Hang a motor, a battery pack and a circuit board from the lid of a sealed pod. Datum is the shaft's axis at the lid's underside; depths go down.

The lid has three bosses ending 3 mm down, at (12.5, ±17) and (42.6, 0), cored for 2.9 mm screws. Its 10 mm shaft-seal bore is on the axis, with the seal 1 mm up. The motor is 28.5 mm across, with its face 6.5 mm down, a 10 × 2.5 mm boss and M2.5 holes at ±8.5 mm. The pack is two 18.8 mm cells at (27, ±9.4), from 1.4 to 69.2 mm down; its lead leaves on the side away from the motor. The board is 1.6 mm thick, its upper face 73.9 mm down, with 3.2 mm holes at (20, 6.8), (21, −15) and (33, −15). Housing walls: radius 17.6 mm at the axis, 12.6 mm at (34, ±16), 0.8 mm less at the board.

Motor 120 g, pack 96 g, shocks of 125 m/s². It must not feed a cell fire. 50,000 yearly.

One moulding holds all three under the lid, so they can be wired in the open before the pod closes. Beside lithium cells and a warm motor, glass-filled PBT of class V0 stays stiff and does not keep burning.

A 3.5 mm plate meets the lid's bosses. The motor's boss sits in a 10.1 mm recess, and above it a 9.96 mm spigot enters the lid's seal bore. Recess and spigot share one axis, so the shaft runs central in the seal, and the spigot also backs the seal.

The cells stand in a sleeve with a floor and a wall of about 1.7 mm, which tapers for the mould. A shock of 125 m/s² loads its 1.6 mm floor with 0.096 × 125 = 12 N. A tall slot, which also opens part of the floor, lets the pack's lead out; its sides lean 3 degrees where the mould's steel shuts.

Three pegs under the sleeve carry the board. Their ends pass through its holes and are heat-staked, which saves three screws.

CAD program (CadQuery, mm):

```python
"""Motor carrier. The shaft's axis is the z axis, z runs up, and the lid's underside lies at z = 99: a depth d below it is z = 99 - d."""

from math import acos, atan2, cos, degrees, hypot, radians, sin
import cadquery as cq

DRAFT, FINE_DRAFT, SHUT_OFF = 1, 0.6, 3  # the last where steel shuts on steel
SIDES = (1, -1)
CLEAR = {2.5: 2.8, 2.9: 3.2, 3.5: 3.9, 4.2: 4.6}
POD_Z = (14, 99)
CARRIER_Z, CARRIER_SCREWS = (92.5, 96), [(12.5, 17), (12.5, -17), (42.6, 0)]
MOTOR_BOSS = (10, 2.5)
MOTOR_HOLE_Y = 8.5
SHAFT_SEAL, SEAL_Z = (10, 4), POD_Z[1] + 1
CELL_X, CELL_D, PACK_Z = 27, 18.8, (29.8, 97.6)  # two sleeved 18650 cells
BOARD_Z, BOARD_T, BOARD_PEGS, BOARD_HOLE = 23.5, 1.6, [(20, 6.8), (21, -15), (33, -15)], 3.2


def polar(r, angle, at=(0, 0)):
    return at[0] + r * cos(radians(angle)), at[1] + r * sin(radians(angle))


def heading(start, end):
    return degrees(atan2(end[1] - start[1], end[0] - start[0]))


def belt(circles, grow=0):
    """The outline of a taut belt round circles (x, y, radius), listed anticlockwise."""
    pairs = list(zip(circles, circles[1:] + circles[:1]))
    normals = [heading(a, b) - degrees(acos((a[2] - b[2]) / hypot(b[0] - a[0], b[1] - a[1]))) for a, b in pairs]
    sketch = cq.Workplane("XY").moveTo(*polar(circles[0][2] + grow, normals[-1], circles[0]))
    for (a, b), before, after in zip(pairs, normals[-1:] + normals, normals):
        middle = before + (after - before) % 360 / 2
        sketch = sketch.threePointArc(polar(a[2] + grow, middle, a), polar(a[2] + grow, after, a))
        sketch = sketch.lineTo(*polar(b[2] + grow, after, b))
    return sketch.close()


def tapered(sketch, z0, z1, draft=DRAFT):
    """The sketch at height z0, extruded to z1 and narrowing on the way."""
    prism = sketch.extrude(abs(z1 - z0), taper=draft)
    return (prism if z1 > z0 else prism.mirror("XY")).translate((0, 0, z0))


def pegs(spots, d, z0, z1, draft=DRAFT):
    """Round bosses or cored holes: d across at z0, narrowing toward z1."""
    return tapered(cq.Workplane("XY").pushPoints(spots).circle(d / 2), z0, z1, draft)


def holes(spots, d, z0, z1):
    return pegs(spots, d, z0, z1, 0)


ORIGIN = [(0, 0)]
CELLS = [(CELL_X, s * CELL_D / 2, CELL_D / 2) for s in SIDES]
BOARD_TOP = BOARD_Z + BOARD_T


def cell_pocket():
    return tapered(belt(CELLS, 0.9), CARRIER_Z[1], PACK_Z[0], FINE_DRAFT)


def lead_slot():
    """The way out of the pocket for the pack's lead."""
    return tapered(cq.Workplane("XY").center(CELL_X + 11, 0).rect(14, 14), PACK_Z[0] - 2, CARRIER_Z[0], SHUT_OFF)


def make_motor_carrier(staked=True):
    """Carries the motor, the cells and, on three heat-staked pegs, the board. Its spigot centres the shaft in the seal's bore and backs the seal."""
    (low, high), floor = CARRIER_Z, PACK_Z[0] - 1.6
    left, right, rear = CARRIER_SCREWS
    plate = belt([(0, 0, 13.5), (*right, 3.6), (*CELLS[1][:2], 13), (*rear, 3.4), (*CELLS[0][:2], 13), (*left, 3.6)])
    carrier = (
        tapered(plate, high, low)
        .union(tapered(belt(CELLS, 2.6), low, floor, FINE_DRAFT))
        .union(pegs(BOARD_PEGS, 4.7, floor, BOARD_TOP))
        .union(pegs(BOARD_PEGS, BOARD_HOLE - 0.1, BOARD_TOP, BOARD_Z if staked else BOARD_Z - 2.3))
    )
    if staked:
        carrier = carrier.union(pegs(BOARD_PEGS, 4.8, BOARD_Z, BOARD_Z - 0.9, 0))
    return (
        carrier
        .union(pegs(ORIGIN, 11.6, high, POD_Z[1]))
        .union(pegs(ORIGIN, SHAFT_SEAL[0] - 0.04, POD_Z[1], SEAL_Z))
        .cut(cell_pocket())
        .cut(lead_slot())
        .cut(holes(ORIGIN, MOTOR_BOSS[0] + 0.1, low, low + MOTOR_BOSS[1] + 0.1))
        .cut(pegs(ORIGIN, 6.6, SEAL_Z, low))
        .cut(holes([(0, s * MOTOR_HOLE_Y) for s in SIDES], CLEAR[2.5], low, high))
        .cut(holes(CARRIER_SCREWS, CLEAR[2.9], low, high))
    )


result = make_motor_carrier()
```
